Two of these short shafts stand side by side in a robot's wrist. Each joins a mitre gear at one end to a spur gear at the other, and the two spur gears mesh. Distances are along the shaft, from the mitre gear's cone apex.

- Mitre gear: 16 mm bore, 5 mm keyway, from 19 to 37 mm. Its teeth bear 21 mm from the apex, at a radius of 21 mm.
- Two ball bearings, 20 x 47 x 14: from 38 to 52 and from 84 to 98 mm. The shaft must set their distance.
- A circlip and the rim of the housing take up the space from 98 to 106.5 mm.
- Spur gear: module 2, 57 teeth, 17 mm bore, 5 mm keyway, from 108 to 126 mm.
- Torque: 70 N m at peak, reversing.
- The gears are fitted after the shaft is in its bearings.
- Yearly need: 6,000.

Both gears go on last, one from each end, so the shaft is thickest in the middle and steps down both ways: 16, 20, 26, 20 and 17 mm. The 26 mm part is 32 mm long and spaces the bearings, with a 3 mm shoulder for each. The second 20 mm step runs on to 108 mm, where it stops the spur gear 1.5 mm clear of the housing's rim.

The gear seats are ground 0.028 mm oversize and have keyseats 3 mm deep, so that reversing torque finds no play.

Under the mitre gear's key a 13 mm core is left: 16 × 70,000 / (π × 13³) = 162 MPa in shear. The mitre gear's tooth force, 70 / 0.021 = 3.3 kN, acts 16 mm from the end of the 16 mm seat and bends it by 3,300 × 16 / 402 = 131 MPa. Quenched and tempered 42CrMo4 bears both without further hardening, so turning, milling and grinding finish it.

CAD program (FreeCAD, mm):

```python
"""Cross shaft."""

import FreeCAD as App
import Part
from FreeCAD import Vector

PRESS = 0.006  # bearing seats, k5
SNUG = 0.014  # gear seats of 15 to 17: 390 MPa in the hub

# The seats are ground, and the largest step stays as the bar is sold.
start = 19
steps = [(16, 37, SNUG), (20, 52, PRESS), (26, 84, 0), (20, 108, PRESS), (17, 126, SNUG)]
lead = 0.5

w, length, sunk = 5, 14, 3
keys = (28, 117)


def key_floor(level):
    return next(d for d, end, _ in steps if level < end) / 2 - sunk


def key_outline(level):
    x, r = key_floor(level), w / 2
    low, high = level - length / 2, level + length / 2
    a, b = Vector(x, -r, low + r), Vector(x, r, low + r)
    c, d = Vector(x, r, high - r), Vector(x, -r, high - r)
    return Part.Wire([
        Part.Arc(a, Vector(x, 0, low), b).toShape(),
        Part.LineSegment(b, c).toShape(),
        Part.Arc(c, Vector(x, 0, high), d).toShape(),
        Part.LineSegment(d, a).toShape(),
    ])


def shaft():
    cylinders, level = [], start
    for d, end, fit in steps:
        cylinders.append(Part.makeCylinder(d / 2 + fit, end - level, Vector(0, 0, level)))
        level = end
    part = cylinders[0].multiFuse(cylinders[1:]).removeSplitter()

    rims = [e for e in part.Edges if min(abs(e.CenterOfMass.z - z) for z in (start, level)) < 1e-4]
    part = part.makeChamfer(lead, rims)

    for level in keys:
        slot = Part.Face(key_outline(level)).extrude(Vector(40 - key_floor(level), 0, 0))
        part = part.cut(slot)
    return part


result = shaft()
Part.show(result)
```
